In a mirror arm that guides a laser beam, the two elbow joints carry the forearm's whole leverage. Each turns by hand on a hollow spindle, your part; 240 a year. The beam needs a clear 17 mm through its middle.

Datum: the end face of the link that holds the spindle, with heights measured into the joint. The link has an M20 × 0.5 socket, 6 mm deep, below the datum. An expanding key in the bore tightens the spindle there; threadlocker and two M3 set screws in the link, 3 mm below the datum, lock it. Two ball bearings, 20 × 27 × 4 mm, occupy 3 to 7 mm and 25 to 29 mm, with a loose spacer between their inner rings. A locknut M20 × 0.5, 2.5 mm thick, clamps the rings from above. The inner rings are 22.4 mm across outside. Round the lowest 3 mm stands a dust ring of 23.6 mm bore that turns with the joint and mustn't be touched.

The worst load is a bending moment of 17 N m, when someone leans with 30 N on the stretched arm's end, 0.56 m away. Room above the locknut ends at 32 mm.

Between the 17 mm beam and the 20 mm bearings only 1.5 mm of wall is left, so I choose 303 stainless steel. It is stiff, turns cleanly and needs no coating that could upset the fits.

A shoulder, 22.2 mm across and 3 mm long, does two jobs. Its lower face seats on the link and squares the spindle; its upper face carries the first bearing. It is just smaller than the 22.4 mm inner ring and runs 0.7 mm clear of the dust ring.

Above it, a 20 mm seat 28.5 mm long takes bearings, spacer and locknut, and ends flush with the nut. Below, an M20 × 0.5 nose 5.1 mm long stops short of the 6 mm socket's end, so the shoulder always seats first.

The weakest section is the thread relief, 19.2 mm outside. Its section modulus is 268 mm³, so 17 N m gives 63 MPa. Bearing seat, shoulder, thread and bore are turned in one chucking, which keeps them concentric.

CAD program (FreeCAD, mm):

```python
"""Elbow spindle. z = 0 lies 46 mm above the link's end face, inside the joint."""

import FreeCAD as App
import Part
from FreeCAD import Vector

LEAD_IN = 0.3
APERTURE = 17
JOINT_GAP = 0.5
SPINDLE_D = 20
NUT_T = 2.5
NUT_PITCH = 0.5
SMALL = dict(leg_in=35.5, seat=17, width=4, rows=2, spacer=8, shoulder=22.2, spigot=5.1)
ELBOW = dict(SMALL, leg_in=45.5, spacer=18)
RELIEF = 1.1


def contour(*points):
    """Half the section of a turned piece, as (diameter, z); a third number chamfers that corner."""
    corners = [Vector(p[0] / 2, 0, p[1]) for p in points]
    outline = []
    for i, p in enumerate(points):
        if len(p) > 2:
            for neighbour in (corners[i - 1], corners[(i + 1) % len(corners)]):
                outline.append(corners[i] + (neighbour - corners[i]).normalize() * p[2])
        else:
            outline.append(corners[i])
    return Part.Face(Part.makePolygon(outline + outline[:1]))


def bearing_end(k):
    return k["seat"] + k["rows"] * k["width"] + k["spacer"]


def nose(d, pitch, length, root=0):
    """A threaded nose that points down from a shoulder, as the points of a contour from its tip up."""
    return [(d, root - length, LEAD_IN), (d, root - RELIEF), (d - 1.6 * pitch, root - RELIEF), (d - 1.6 * pitch, root)]


k = ELBOW

tip, neck, foot = NUT_T - k["seat"], -bearing_end(k), -k["leg_in"] - JOINT_GAP
profile = contour((APERTURE, foot - k["spigot"]), *nose(SPINDLE_D, NUT_PITCH, k["spigot"], foot),
                  (k["shoulder"], foot), (k["shoulder"], neck), (SPINDLE_D, neck),
                  (SPINDLE_D, tip, LEAD_IN), (APERTURE, tip))

result = profile.revolve(Vector(0, 0, 0), Vector(0, 0, 1), 360)
Part.show(result)
```
